A cast cover closes the plug chamber of a motor, and this part keeps dust and splashed water out of the joint (IP54).

The chamber's rim is flat. Its outer edge is a circle of radius 86.4 mm with four flats 86.9 mm from the axis; each flat runs from -38.4 to 50.4 mm along the side, and beyond the -38.4 end the edge steps in to 70.9 mm. The rim is about 3.9 mm wide, wider at the screws and at two pillars. The flat with the pillars is cut back to 86.5 mm from the axis, from -37 to 37 mm along the side, which leaves 3.5 mm of rim between them. Inside it there is free room for 3 mm.

At (79, 43) and its three quarter turns the cover has round metal stops, 8.6 mm across, which hold the two faces 1.15 mm apart. The screws run inside the stops. Crews open the joint now and then. 3,000 pieces a year.

The stops fix the gap at 1.15 mm, so the thickness decides the squeeze. A 1.5 mm sheet is pressed by 0.35 mm, or 23%, enough to fill the roughness of two cast faces. A 1.2 mm sheet would be pressed by only 4%.

NBR in a soft grade stands splashes and traces of oil. A flat shape of one thickness suits a steel-rule die, which costs little and cuts the whole outline in one stroke.

Outside, the gasket follows the rim, save on the cut-back flat, where it stands 0.4 mm over the edge and still covers the whole rim. Inside, it reaches 1.5 mm past the rim's edge, which makes the narrow places 5.4 mm wide instead of 3.9, so the strip is easier to handle and lay. The four holes are 9 mm, 0.2 mm clear of the stops all round: the stops locate the gasket, and no rubber gets under them.

CAD program (CadQuery, mm):

```python
"""Cover gasket."""

from math import cos, hypot, radians, sin, tan
import cadquery as cq

WIDTH = 175
HALF = WIDTH / 2
MID_SEAM = -186
REAR_SEAM = -237
VALLEY_R = 4
REAR_CORNER_R = 87
REAR_SHOULDER, REAR_SHOULDER_R = 51, 4
RELIEF_SIDE, RELIEF_BACK = 39, 71.5
EDGE_R = 2.5
OUTER_DRAFT = 0.7
WALL = 4.5
BOSS_WALL = 3
GASKET_T = 1.5
STOP_D = 8.6
COVER_SCREW = 5
COVER_SCREW_AT = (79, 43)
LID_SCREW = 5
LID_PITCH = 54
LID_BOSS_X = 79


def polar(r, angle):
    return r * cos(radians(angle)), r * sin(radians(angle))


def turned_by(point, angle):
    c, s = polar(1, angle)
    return point[0] * c - point[1] * s, point[0] * s + point[1] * c


def four(point):
    """A point and its copies on the other three sides."""
    return [turned_by(point, 90 * k) for k in range(4)]


def corners_at(body, points):
    return body.edges("|Z").filter(
        lambda e: any(hypot(e.Center().x - x, e.Center().y - y) < 0.01 for x, y in points)
    )


def corners_on(body, radius):
    return body.edges("|Z").filter(lambda e: abs(hypot(e.Center().x, e.Center().y) - radius) < 0.01)


def plate(points):
    """A polygon, as thick as the gasket."""
    return cq.Workplane("XY").polyline(points).close().extrude(GASKET_T)


def round_with_flats(radius, flat, relief):
    """A disc with a flat added and a relief cut on each of the four sides."""
    body = cq.Workplane("XY").circle(radius).extrude(GASKET_T)
    for k in range(4):
        body = body.union(plate(flat).rotate((0, 0, 0), (0, 0, 1), 90 * k))
    for k in range(4):
        body = body.cut(plate(relief).rotate((0, 0, 0), (0, 0, 1), 90 * k))
    return body


def inset(body, amount):
    """The same plate with its outline moved inward."""
    return body.faces(">Z").wires().toPending().offset2D(-amount).extrude(-GASKET_T, combine=False)


def rear_outline():
    """The rim's outer edge before the casting's draft is taken off: a circle with four flats, each with a step beside it."""
    outline = round_with_flats(
        REAR_CORNER_R,
        [(0, -RELIEF_SIDE), (HALF, -RELIEF_SIDE), (HALF, REAR_SHOULDER), (0, REAR_SHOULDER)],
        [(RELIEF_BACK, -HALF), (HALF, -HALF), (HALF, -RELIEF_SIDE), (RELIEF_BACK, -RELIEF_SIDE)],
    )
    outline = corners_on(outline, REAR_CORNER_R).fillet(VALLEY_R)
    outline = corners_at(outline, four((HALF, REAR_SHOULDER))).fillet(REAR_SHOULDER_R)
    return corners_at(outline, four((HALF, -RELIEF_SIDE)) + four((RELIEF_BACK, -RELIEF_SIDE))).fillet(EDGE_R)


def chamber_outline():
    """The mouth of the connection chamber, with two pillars for the gland cover's screws."""
    flat, low, high = HALF - WALL, WALL - RELIEF_SIDE, COVER_SCREW_AT[1] - COVER_SCREW / 2 - BOSS_WALL - 1
    pillar = LID_PITCH / 2 - LID_SCREW / 2 - 1
    outline = round_with_flats(
        REAR_CORNER_R - WALL,
        [(0, low), (flat, low), (flat, high), (0, high)],
        [(RELIEF_BACK - WALL, -HALF), (HALF, -HALF), (HALF, low), (RELIEF_BACK - WALL, low)],
    )
    ramp = [(LID_BOSS_X, HALF), (LID_BOSS_X, pillar), (HALF, pillar - (HALF - LID_BOSS_X)), (HALF, HALF)]
    for side in (1, -1):
        outline = outline.cut(plate([(x, side * y) for x, y in ramp]))
    return outline.edges("|Z").fillet(EDGE_R)


def draft_over(depth, angle):
    """What a diameter changes by over a depth."""
    return 2 * abs(depth) * tan(radians(angle))


def cover_outline():
    """The rear housing's outline at its far end."""
    return inset(rear_outline(), draft_over(REAR_SEAM - MID_SEAM, OUTER_DRAFT) / 2)


screw_holes = (
    cq.Workplane("XY")
    .pushPoints(four(COVER_SCREW_AT))
    .circle(STOP_D / 2 + 0.2)
    .extrude(GASKET_T)
)

result = cover_outline().cut(inset(chamber_outline(), GASKET_T)).cut(screw_holes)
```
